Please design a guard for the inlet of a high-vacuum pump. It must stop any object larger than 3 mm from dropping onto blades that turn at 60,000 rpm, and obstruct the gas as little as possible, since every covered square millimetre costs pumping speed.

It sits in a 102 mm bore. A groove there, 103.6 mm in diameter and 0.5 mm wide, has its lower face 6 mm below the flange face. A centring ring reaches 1.35 mm below the flange face, and a fixed spider begins 8 mm below it, so the guard has to stay between them.

Users take it out by hand for washing and put it back, without loose fasteners. It sees clean vacuum and bakes at 100 °C. We need 2,000 a year.

Openness and the 3 mm limit pull against each other, so I use a honeycomb, which has webs of even width. Openings are 2.1 mm across flats, 2.4 mm across corners, at 2.5 mm pitch. That leaves 0.4 mm webs and (2.1 / 2.5)² = 71% open area within the mesh.

The sheet is 0.3 mm stainless 304, which enters the 0.5 mm groove freely and bends enough to be sprung in. It is cut by laser in one flat piece and then electropolished, because foil this limp can't be tumbled to remove burrs.

The disc is 101.6 mm across, 0.2 mm clear of the bore all round. Three rounded tabs reach 103.2 mm and hook 0.6 mm behind the bore's edge. The openings' centres stay within a 94 mm circle, so a plain rim joins the tabs.

The part in CadQuery (millimetres):

```python
"""Inlet screen. z = 0 is its underside, which rests on the groove's lower face, 6 mm below the flange face."""

import math

import cadquery as cq

INLET = 102
SCREEN_GROOVE = 103.6
SCREEN_T, MESH, MESH_PITCH, MESH_FIELD = 0.3, 2.1, 2.5, 94


def screen_outline():
    return (
        cq.Sketch()
        .circle(INLET / 2 - 0.2)
        .parray(SCREEN_GROOVE / 2 - 4.2, 0, 360, 3)  # tabs that spring into the inlet's groove
        .circle(4)
        .reset()
        .clean()
    )


def mesh_places():
    across = round(INLET / MESH_PITCH) + 6
    middle = (across - 1) / 2
    places = []
    for column in range(across):
        stagger = 0.25 if column % 2 else -0.25
        for row in range(across):
            x = (column - middle) * MESH_PITCH * math.sqrt(3) / 2
            y = (row - middle + stagger) * MESH_PITCH
            if math.hypot(x, y) < MESH_FIELD / 2:
                places.append((x, y))
    return places


cells = cq.Workplane("XY").pushPoints(mesh_places()).polygon(6, MESH / math.cos(math.pi / 6)).vals()
mesh = cq.Face.makeFromWires(screen_outline().faces().val().outerWire(), cells)
screen = cq.Solid.extrudeLinear(mesh, cq.Vector(0, 0, SCREEN_T))

result = cq.Workplane(obj=screen)
```
